This shaft with its small gear drives the output wheel of a steering servo, and it sees 0.30 N·m at stall. Count heights from the lower end of its teeth. The output wheel has 38 teeth of module 0.4 in aluminium, 25° pressure angle and −0.04 profile shift. It lies at 0.1 to 5.1, on a centre distance of 9.7 mm. The shaft carries its own driven wheel at 5.45 to 8.25, where teeth push at 5.4 mm radius. A third wheel sweeps past at 8.6 to 9.6 and comes within 1.14 mm of the axis. Brass bushes, bore 2.0 mm and length 1.8 mm, start at −0.075 downward and at 9.925 upward. The lower seat has room to −2.25, and the upper one has a floor at 11.725. Bores under 3 mm can't be honed. Make 30,000 a year.

The passing wheel shapes this part. Only a thin shaft fits beside it, so the upper journal is 3.4 mm long and reaches past the wheel to its bush, with about 0.15 mm to spare. At 1.988 mm across it sees at most about 300 MPa in bending, if both tooth forces line up. Case-hardened 16MnCr5 carries that. Its end runs against the seat's floor, and the lower shoulder against the lower bush, with 0.15 mm of float in all.

Ten teeth with a +0.3 shift fit the centre distance. They measure 4.96 mm over the tips and 3.24 mm at the roots, and the tooth force is 0.30 / 0.002 = 150 N. The full teeth are 5.45 mm long. Above that they are turned down to 4.3 mm stubs, which drive the wheel by form, and the wheel stops on the step.

The part is solid, since a bore couldn't be honed. It is turned, hobbed, hardened and ground on the journals.

The model, in CadQuery:

```python
"""Third pinion, at its height in the servo: the lower end of its teeth is at z = 12.85."""

import math
import cadquery as cq

SLIP = 0.05  # on the diameter, by which the tooth outline passes the turned tips
STAGES = [(0.3, 9, 30, 5.85), (0.3, 9, 36, 6.75), (0.3, 9, 36, 6.75), (0.4, 10, 38, 9.7)]
PRESSURE_ANGLE, PINION_SHIFT, PINION_ADDENDUM = 25, 0.3, 0.9  # 25 degrees thickens the aluminium wheels' roots
BACKLASH = (0.025, 0.025, 0.02, 0.035)
PINION_Z = {1: (19.2, 22.7), 2: (18.05, 22.45), 3: (12.85, 21.1)}
JOURNALS = {1: (1.4, 1.4), 2: (1.7, 1.7), 3: (2.1, 3.4)}
WHEEL = {1: (19.2, 1.0, 2.9), 2: (21.45, 1.0, 2.9), 3: (18.3, 2.8, 4.3)}
SMALL_BUSH, PIN_BUSH = (1.2, 2.5, 1.4), (2.0, 2.8, 1.8)  # bore, outside, length
BUSHES = {1: SMALL_BUSH, 2: SMALL_BUSH, 3: PIN_BUSH}
PLAY = 0.012
TIP, JOURNAL_R = (0.15, 0.3), 0.1  # a journal's lead-in, across and along; the radius at its root


def polar(origin, radius, angle):
    return origin[0] + radius * math.cos(math.radians(angle)), origin[1] + radius * math.sin(math.radians(angle))


JOURNAL_ENDS = {k: (start - JOURNALS[k][0], end + JOURNALS[k][1]) for k, (start, end) in PINION_Z.items()}


def tip_d(form):
    return form["module"] * (form["teeth"] + 2 * form["addendum"] + 2 * form["shift"])


def root_d(form):
    return form["module"] * (form["teeth"] - 2.5 + 2 * form["shift"])


def involute(angle):
    return math.tan(angle) - angle


def tooth_flank(form, tip=None, root=None):
    """One involute flank from root to tip, as (radius, degrees off the tooth's middle)."""
    pressure, pitch = math.radians(PRESSURE_ANGLE), form["module"] * form["teeth"] / 2
    base, tip, root = pitch * math.cos(pressure), (tip or tip_d(form)) / 2, (root or root_d(form)) / 2
    half = (form["module"] * (math.pi / 2 + 2 * form["shift"] * math.tan(pressure)) - form["backlash"]) / (2 * pitch) + involute(pressure)
    start = max(base, root)
    flank = [(r, math.degrees(half - involute(math.acos(base / r)))) for r in (start + (tip - start) * part for part in (0, 0.12, 0.35, 0.65, 1))]
    return [(root, flank[0][1])] * (root < start) + flank


def toothed(form, z, **sizes):
    """A gear's outline at height z, with a tooth on +x."""
    flank, teeth, at = tooth_flank(form, **sizes), form["teeth"], lambda r, a: polar((0, 0), r, a)
    (root, foot), (tip, land) = flank[0], flank[-1]
    outline = cq.Workplane("XY", origin=(0, 0, z)).moveTo(*at(root, -foot))
    for middle in (360 * k / teeth for k in range(teeth)):
        up, down = ([at(r, middle + side * a) for r, a in flank] for side in (-1, 1))
        if len(flank) == 6:
            outline = outline.lineTo(*up[1])
        outline = (
            outline.threePointArc(up[-4], up[-3])
            .threePointArc(up[-2], up[-1])
            .threePointArc(at(tip, middle), at(tip, middle + land))
            .threePointArc(down[-2], down[-3])
            .threePointArc(down[-4], down[-5])
        )
        if len(flank) == 6:
            outline = outline.lineTo(*down[0])
        outline = outline.threePointArc(at(root, middle + 180 / teeth), at(root, middle + 360 / teeth - foot))
    return outline.close()


def pinion_form(stage):
    module, teeth, _, _ = STAGES[stage]
    return {"module": module, "teeth": teeth, "shift": PINION_SHIFT, "addendum": PINION_ADDENDUM, "backlash": BACKLASH[stage]}


def turned(*profile):
    """A solid of revolution about z, from (radius, z) corners."""
    return cq.Workplane("XZ").polyline(profile).close().revolve(360, (0, 0, 0), (0, 1, 0))


def pinion_profile(k):
    """A pinion's turned outline as (radius, z), from the journal at the wheel's end, over stubs and teeth, to the other."""
    (wheel_z, width, stub), journal, tip = WHEEL[k], (BUSHES[k][0] - PLAY) / 2, tip_d(pinion_form(k)) / 2
    way = 1 if wheel_z == PINION_Z[k][0] else -1
    (first, last), (front, back) = JOURNAL_ENDS[k][::way], PINION_Z[k][::way]
    return [(journal - TIP[0], first), (journal, first + way * TIP[1]), (journal, front), (stub / 2 - 0.15, front), (stub / 2, front + way * 0.15), (stub / 2, front + way * width),
            (tip, front + way * width), (tip, back), (journal, back), (journal, last - way * TIP[1]), (journal - TIP[0], last)]


k = 3

profile, (start, end) = pinion_profile(k), PINION_Z[k]
form = pinion_form(k)

pinion = (
    turned((0, profile[0][1]), *profile, (0, profile[-1][1]))
    .edges("%CIRCLE")
    .filter(lambda e: e.radius() < BUSHES[k][0] / 2 and start - 0.01 < e.Center().z < end + 0.01)
    .fillet(JOURNAL_R)
)
gaps = (
    cq.Workplane("XY", origin=(0, 0, start))
    .circle(tip_d(form))
    .extrude(end - start)
    .cut(toothed(form, start, tip=tip_d(form) + SLIP).extrude(end - start))
)

result = pinion.cut(gaps)
```
